A drone's two propeller blades fold on steel bushes that stand up from the hub. This piece ties the bushes' upper ends together. Datum: its underside, midway between them.

- Bushes: 9.97 mm across, 33 mm either side, ending 1 mm above the datum with a 0.2 mm chamfer.
- An M5 bolt comes up through each bush and ends 8.75 mm above the datum. It is turned from below, with one key.
- A disc spring, 20 mm across, presses up round each bush with 240 N.
- Below sit four M4 screw heads, 7 mm across, on a 31 mm circle at 45° to the line of the bushes. A hex key must reach them from above.
- At 4,250 rpm each blade pulls outward with 2.5 kN, half of it at this end.
- Balance matters. 9,000 a year.

The two pulls of 1.25 kN are opposite, so the bridge is a tension strap, and flat plate suits it. It is laser-cut from 6 mm 6061-T6; seats and threads follow in one milling set-up, which keeps their spacing true.

The waist is 13 mm wide: 1,250 N on 78 mm² is 16 MPa. The pull acts 2.6 mm below mid-thickness, which adds up to 42 MPa of bending. The waist's width is set by access, not strength, since it passes the M4 heads with about 1 mm to spare on each side. The ends are rounded to 11 mm radius, so they cover the 20 mm springs fully.

Each bush stands in a seat 10 mm across and 1 mm deep, which takes the blade's pull on the 0.8 mm below the chamfer: 1,250 N over 8 mm² = 156 MPa, fair for this alloy. The bolt therefore only clamps. It screws into the bridge itself, with 5 mm of thread, so there is no nut to hold. The outline is symmetrical both ways, for balance.

The model, in CadQuery:

```python
"""Hub bridge."""

import cadquery as cq

BLADE_PIVOT_R = 33
BRIDGE_T, BRIDGE_R, BRIDGE_W = 6, 11, 13
BLADE_SEAT_D = 10
BRIDGE_SEAT_L = 1
PIVOTS = [(-BLADE_PIVOT_R, 0), (BLADE_PIVOT_R, 0)]

bridge = (
    cq.Workplane("XY")
    .rect(2 * BLADE_PIVOT_R, BRIDGE_W)
    .extrude(BRIDGE_T)
    .union(cq.Workplane("XY").pushPoints(PIVOTS).circle(BRIDGE_R).extrude(BRIDGE_T))
    .edges("|Z")
    .filter(lambda e: abs(abs(e.Center().y) - BRIDGE_W / 2) < 0.01)
    .fillet(6)
)
bridge = (
    bridge.faces("<Z")
    .workplane(origin=(0, 0, 0))
    .pushPoints(PIVOTS)
    .cboreHole(5, BLADE_SEAT_D, BRIDGE_SEAT_L)
)

result = bridge
```
